While an instrument's lid is open, its latch handle must stay locked in the raised position. Design the catch that locks it. Positions are from the rod it turns on, lid shut.

- Rod: 6 mm. Between lid frame and latch hook are 5.7 mm, of which a torsion spring takes 2.5 mm beside the frame.
- Pin to hold: 3 mm, on the hook; raised, it is 8.1 mm behind and 9.7 mm below. Pressing the handle swings it 50 degrees down and back round a shaft 21.9 mm behind and 1.9 mm above, which carries a 10 mm spacer.
- Load: 30 N on the handle, 122 mm ahead of that shaft.
- Release: a fixed edge 1.5 to 4.5 mm outside the frame, 20.1 mm below, level from 14.4 to 29.4 mm behind. The lid hinges 129.4 mm behind, 7.9 mm above. Hold at 5 degrees open; leave the pin's whole path free when shut.
- The spring's 0.5 mm wire end pulls it down, 23 mm along the line from rod to raised pin and 3.3 mm above it.
- 4,000 a year.

A hand on the raised handle pulls the pin with 30 x 122 / 18 = 203 N. The pin sets off almost exactly along the line from rod to pin, so I put a square tooth across that line, 0.5 mm beyond the pin. The pull then passes through the rod's axis and can't lift the catch.

The shape is flat, so it is cut by laser from 3 mm mild steel, tumbled and zinc plated. That thickness leaves 0.2 mm of play beside the spring. Above the pin the neck is 4.5 mm deep, with its middle 3.75 mm off the line of pull: 203 / 13.5 + 203 x 3.75 / 10.1 = 90 MPa, against a yield of 235.

Beyond the tooth, an arm ends in a foot of 2 mm radius that slides on the fixed edge. Shutting the lid lifts the catch by 22 degrees. The arm's underside is cut back to let the pin pass, and its top stays 0.95 mm below the spacer. A 1.5 mm eye takes the spring's end.

The model, in build123d:

```python
"""Catch. Turns on the stop rod. Its tooth drops behind the hook's pin and locks the raised handle, until the strike, the fixed edge, lifts its foot: they meet 4.6 degrees before the lid is shut, and the tooth lets go at about 3.5. Drawn with the rod's axis at the origin, X along the line from rod to held pin, and Z from frame to hook."""

import math
from build123d import *

PIVOT = (-1, 206)
RAISE = 50
ROD_D = 6
STRIKE_R = 29
STOP_R = 22
STOP_AT = 85
CATCH_X = 95.5
CATCH_T = 3
CATCH_DROP = 22
CATCH_EYE = (23, 3.3)
EYE_D = 1.5
PIN_R = 18
PIN_D = 3
STRIKE_TOP = 7
STRIKE_Z = PIVOT[1] - STRIKE_R


def polar(radius, degrees):
    """(y, z) from a pivot, at an angle from straight down toward the tail."""
    return radius * math.sin(math.radians(degrees)), -radius * math.cos(math.radians(degrees))


STOP = [a + b for a, b in zip(PIVOT, polar(STOP_R, -STOP_AT))]
CATCH_REACH = Vector(polar(PIN_R, -RAISE)) - polar(STOP_R, -STOP_AT)
CATCH_AT = Plane((CATCH_X, *STOP), Vector(0, CATCH_REACH.X, CATCH_REACH.Y).rotate(Axis.X, CATCH_DROP), (1, 0, 0))

tooth, r = CATCH_REACH.length + PIN_D / 2 + 0.5, PIN_D / 2
foot = CATCH_AT.to_local_coords(Vector(CATCH_X, PIVOT[0] + 5.5, STRIKE_Z + STRIKE_TOP + 2))
with BuildPart() as catch:
    with BuildSketch():
        with BuildLine():
            hub, toe = CenterArc((0, 0), 6, 90, 220), CenterArc(foot, 2, 190, 210)
            Polyline(hub @ 1, (10, r), (tooth, r), (tooth, -r), (tooth + 2.5, -r), (24, 0.5), (29.5, -0.5), toe @ 0)
            Polyline(toe @ 1, (26, 6), hub @ 0)
        make_face()
        Circle(ROD_D / 2 + 0.1, mode=Mode.SUBTRACT)
        with Locations(CATCH_EYE):
            Circle(EYE_D / 2, mode=Mode.SUBTRACT)
    extrude(amount=CATCH_T)

result = catch.part
```
